A small hose pump on a spraying drone has an open-fronted case. This part closes it, and comes off when the hoses are changed.

- Datum: the shaft's axis, on the plane of the case's rim.
- The opening is 70 mm wide, with a round top of 35 mm radius and a flat bottom 40 mm below the axis. The case's wall is 2.5 mm.
- The case has three M3 threads: 29 mm to either side and 29 mm up, and one 44.5 mm straight down.
- In the bottom wall, 30.5 mm to either side, a notch opens at the rim, 8.8 mm wide at the wall's inner face and 10.8 mm at its outer face. It narrows to 7 mm at its bottom. Two 9 mm hoses are gripped in each, one behind the other, with 3 mm between them. The nearer one's crown is 9.5 mm behind the rim, and it must not climb out.
- The turning rotor reaches 32.7 mm from the axis and floats up to the rim's plane.
- Splashes and crop chemicals.

Yearly need: 6,000.

Besides closing the case, the cover must hold the hoses down and stop the rotor. A flat plate with a few features on its inner side does all three, and it leaves a simple two-part mould with no slides.

Glass-filled nylon keeps the 2 mm plate stiff between only three screws. The plate follows the case's outside, with a 9 mm ear at each M3 screw.

A rim 2 mm deep drops just inside the opening and centres the cover. Within the rim the plate is plain, so the rotor can rub on it without catching.

Two tongues, 8 mm wide and 2.6 mm thick, enter the notches. They reach 10 mm in, while the hose's crown lies at 9.5 mm. The 0.5 mm of squeeze holds the nearer hose, and hardly narrows its bore. The other lies 3 mm behind it: the notch's grip holds that one, and the nearer hose bars its way out. The tongues taper by 1.5° a side, which frees them from the mould and guides them into the notches.

The part in build123d (millimetres):

```python
"""Pump cover."""

import math
from build123d import *

CLEAR = {2.5: 2.9, 3: 3.4, 4: 4.5, 5: 5.5}  # clearance holes
WALL = 2  # moulded shells
PUMP_TRACK = 35
PUMP_DEPTH = 42.5
PUMP_WALL = 2.5
PUMP_CHIN = 40
PUMP_TUBE = 9
PUMP_PLANE = 22.5
TUBE_PITCH = 12  # between the centres of the two hoses in a notch
PUMP_EARS = [(-29, 29), (29, 29), (0, -44.5)]
TUBE_PLANES = (PUMP_PLANE - TUBE_PITCH / 2, PUMP_PLANE + TUBE_PITCH / 2)
PUMP_LOOP = PUMP_TRACK - PUMP_TUBE / 2


def tan(degrees):
    return math.tan(math.radians(degrees))


def oblong(width, height, radius, x=0, y=0):
    return [(x + a * width / 2, y + b * height / 2, radius) for a, b in ((-1, -1), (1, -1), (1, 1), (-1, 1))]


def outline(corners, inset=0):
    """A face through anticlockwise corners (x, y) or (x, y, radius), drawn in by inset."""
    points, spans = [Vector(c[0], c[1]) for c in corners], []
    for k, corner in enumerate(corners):
        before, after = (points[k] - points[k - 1]).normalized(), (points[(k + 1) % len(points)] - points[k]).normalized()
        turn = math.atan2(before.cross(after).Z, before.dot(after))
        inward = Vector(-before.Y - after.Y, before.X + after.X).normalized()
        point = points[k] + inward * (inset / math.cos(turn / 2))
        if len(corner) < 3:
            spans.append([point])
            continue
        radius = max(corner[2] - math.copysign(1, turn) * inset, 0.2)
        reach, rise = radius * math.tan(abs(turn) / 2), math.copysign(radius, turn) * (1 / math.cos(turn / 2) - 1)
        spans.append([point - before * reach, point + inward * rise, point + after * reach])
    edges = []
    for span, following in zip(spans, spans[1:] + spans[:1]):
        edges += [Edge.make_three_point_arc(*span)] if len(span) > 1 else []
        edges.append(Edge.make_line(span[-1], following[0]))
    return Face(Wire(edges))


def stacked(*levels, on=Plane.XY):
    """A solid with straight flanks through levels (height, corners, inset)."""
    return on * Solid.make_loft([Pos(0, 0, z) * outline(corners, inset).outer_wire() for z, corners, inset in levels], ruled=True)


def drafted(corners, start, end, draft, inset=0, edge=0, on=Plane.XY):
    """An outline raised from start to end, narrowing by draft; edge rounds its far end."""
    solid = stacked((start, corners, inset), (end, corners, inset + abs(end - start) * tan(draft)))
    if edge:
        solid = solid.fillet(edge, solid.edges().group_by(Axis.Z)[-1 if end > start else 0])
    return on * solid


def pump_plan():
    return [(-PUMP_TRACK, -PUMP_CHIN, 2), (PUMP_TRACK, -PUMP_CHIN, 2), (PUMP_TRACK, PUMP_TRACK, PUMP_TRACK - 0.05), (-PUMP_TRACK, PUMP_TRACK, PUMP_TRACK - 0.05)]


with BuildPart() as cover:
    with BuildSketch():
        add(outline(pump_plan(), -PUMP_WALL - 0.1))
        with Locations(*PUMP_EARS):
            Circle(4.5)
            Circle(CLEAR[3] / 2, mode=Mode.SUBTRACT)
    extrude(amount=WALL)
    add(drafted(pump_plan(), 0, -2, 5, 0.1))  # locating rim
    add(drafted(pump_plan(), -2, 0, 3, 1.5), mode=Mode.SUBTRACT)
    with GridLocations(2 * PUMP_LOOP, 0, 2, 1):
        add(drafted(oblong(8, 2.6, 0.8, 0, -PUMP_CHIN - 0.8), 0, TUBE_PLANES[1] + PUMP_TUBE / 2 - 0.5 - PUMP_DEPTH, 1.5))  # tongues keep the tubes in their notches

result = cover.part
```
